A vehicle's lift has two parallel rock shafts between frame walls whose inner faces are 420 mm apart. This part is the body of either shaft. Distances run along its axis from the middle.

- A crank arm, 15 mm thick, is welded on at each end, from 188 to 203. Both arms must point the same way. Their holes have 0.15 mm of play all round on the shaft's ends, and the pin holes in their tips, 70 mm out, are bored after welding.
- The shaft turns on fixed 25 mm journals that enter both ends. The lined bushes between are 28 mm outside and 15 long.
- On one of the two shafts, a 52 mm wide lever is welded on at -112, with a bore of 45.1 mm. It must be set at 104.5° to the arms, anticlockwise seen from the positive end, and pushes across the shaft with 10.8 kN at 69 mm radius.
- Up to 560 N·m passes to the far arm.
- One part number should serve both shafts: 600 a year.

Bending governs. The lever's 10.8 kN acts about 83 mm from one bush and 308 from the other, which gives 0.7 kN·m. In a 45 mm tube with a 25 mm bore that is 87 MPa, and the far arm's torque adds 35 MPa of shear. S355 carries both and welds well.

The tube is turned to 406 mm overall, which leaves 7 mm to each wall. Each end steps down to a 40 mm spigot, so the arms seat against a shoulder. A flat 18 mm from the axis, on the same side at both ends, sets the arms near enough alike to weld them without a jig. The play still lets each arm turn about 2°, or 2.5 mm at its tip, so the pin holes at both ends are bored after welding, in one clamping.

The ends are bored 28 mm, 16 deep, for the bushes, with 4 mm of wall left under the flat. They are brought to size after the arms are welded on, as the heat would draw a finished seat out of round. An 8.03 mm radial hole at -112 takes a dowel that sets the lever's angle. The other shaft has the hole too and leaves it empty.

The part in build123d (millimetres):

```python
"""Torque tube."""

import math
from build123d import *

UP = (Align.CENTER, Align.CENTER, Align.MIN)
SIDES = (-1, 1)


def polar(radius, angle, about=(0, 0)):
    return about[0] + radius * math.cos(math.radians(angle)), about[1] + radius * math.sin(math.radians(angle))


def bearing_of(a, b):
    return math.degrees(math.atan2(b[1] - a[1], b[0] - a[0]))


DOWEL_SLIP = 8.03
WALL_Y = 210
BUSH_D = 28
LEAD_IN = 0.5
STROKE = 60
ARM = 70
LEVER = 69
LINK_T = 15
TUBE_D = 45
TUBE_WALL = 10
SPIGOT_D = 40
SPIGOT_FLAT = 18
TUBE_SEAT = 16
LUG_X, SHAFT_Z, CRANK_AT, ROD_Y = 160, 132, (-125, 125), -112
ARM_SWING = math.degrees(math.asin(STROKE / 2 / ARM))
ARM_TIPS = [(s * LUG_X, SHAFT_Z - STROKE / 2) for s in SIDES]
SHAFTS = [polar(-ARM, -ARM_SWING, tip) for tip in ARM_TIPS]
SIDE_ROOM = 7  # between the crank arms and the walls
BELL_IN = WALL_Y - SIDE_ROOM - LINK_T
LEVER_MID = bearing_of(CRANK_AT, SHAFTS[1]) - 90 - math.degrees(math.asin(LEVER * math.cos(math.radians(ARM_SWING)) / math.dist(CRANK_AT, SHAFTS[1])))
LEVER_DOWEL_ANGLE = 180 - LEVER_MID  # round the tube, from its flats, which face the way the arms point; the dowel is opposite the lever


def mouths(part, z, *diameters):
    """The full circles of those diameters at that height."""
    return [e for e in part.edges().filter_by(GeomType.CIRCLE) if e.is_closed and abs(e.arc_center.Z - z) < 0.001 and any(abs(2 * e.radius - d) < 0.001 for d in diameters)]


def spigot(play=0):
    """The end of a torque tube; its flat clocks the crank arm."""
    with BuildSketch(mode=Mode.PRIVATE) as sketch:
        Circle(SPIGOT_D / 2 + play)
        split(bisect_by=Plane.YZ.offset(SPIGOT_FLAT + play), keep=Keep.BOTTOM)
    return sketch.sketch


def radial(angle, radius, z):
    """The plane square to the tube's radius at that angle, so far from the axis: x round the tube, y along it, z outward."""
    out = Vector(1, 0, 0).rotate(Axis.Z, angle)
    return Plane(out * radius + Vector(0, 0, z), x_dir=Vector(0, 0, 1).cross(out), z_dir=out)


with BuildPart() as part:
    Cylinder(TUBE_D / 2, 2 * BELL_IN)
    extrude(spigot(), BELL_IN + LINK_T, both=True)
    Cylinder(TUBE_D / 2 - TUBE_WALL, 2 * (BELL_IN + LINK_T), mode=Mode.SUBTRACT)
    with Locations([(0, 0, s * (BELL_IN + LINK_T)) for s in SIDES]):
        Cylinder(BUSH_D / 2, 2 * TUBE_SEAT, mode=Mode.SUBTRACT)
    chamfer([e for s in SIDES for e in mouths(part.part, s * (BELL_IN + LINK_T), BUSH_D)], LEAD_IN)
    with Locations(radial(LEVER_DOWEL_ANGLE, 0, ROD_Y)):
        Cylinder(DOWEL_SLIP / 2, TUBE_D, align=UP, mode=Mode.SUBTRACT)

result = part.part
```
